- Two of these form a cradle that presses a steel pipe against a cutting wheel. They roll on the pipe, hold the tool square to it and flatten the ridge beside the cut.
- Pipe: 42.4 to 88.9 mm outside diameter.
- Axes 57 mm apart; each roller turns on a fixed 7.95 mm pin.
- Side faces: 13 mm in diameter, 20.7 mm apart. The roller should float between them and not steer.
- The carrier's nose has a 10 mm radius about the pin, and must stay off the pipe. Behind, there is 13 mm of room from the pin's axis.
- Up to 5.85 kN on each, at low speed, with grit and little oil.
- 10,000 a year.

A plain cylinder does everything asked. At 24 mm diameter it stands 2 mm proud of the carrier's nose and fits the room behind with 1 mm to spare.

Width is what holds the tool square, so I use nearly all of the gap: 20 mm, leaving 0.7 mm to float. The same width keeps the pin pressure down, as 5850 / (8 x 19) is about 38 MPa.

The 8 mm bore runs directly on the pin with 0.05 mm of clearance. A needle bearing would cost more and would need sealing against the grit, for a part that turns slowly by hand.

The material is 100Cr6 bearing steel, turned and parted from bar, hardened and ground all over, since the pipe's scale and raised ridge would mark a soft surface. Chamfers of 0.5 mm take the sharp corners off the rims and the bore.

CAD program (FreeCAD, mm):

```python
"""Roller."""

import FreeCAD as App
import Part
from FreeCAD import Vector

BREAK = 0.5
BORE = 8
ROLLER_D = 24
ROLLER_W = 20

# Upper half, with its end edges broken
half = Part.makeCylinder(ROLLER_D / 2, ROLLER_W / 2).cut(
    Part.makeCylinder(BORE / 2, ROLLER_W / 2)
)
end_edges = [e for e in half.Edges if e.BoundBox.ZMin > ROLLER_W / 4]
half = half.makeChamfer(BREAK, end_edges)

result = half.fuse(half.mirror(Vector(0, 0, 0), Vector(0, 0, 1)))
Part.show(result)
```
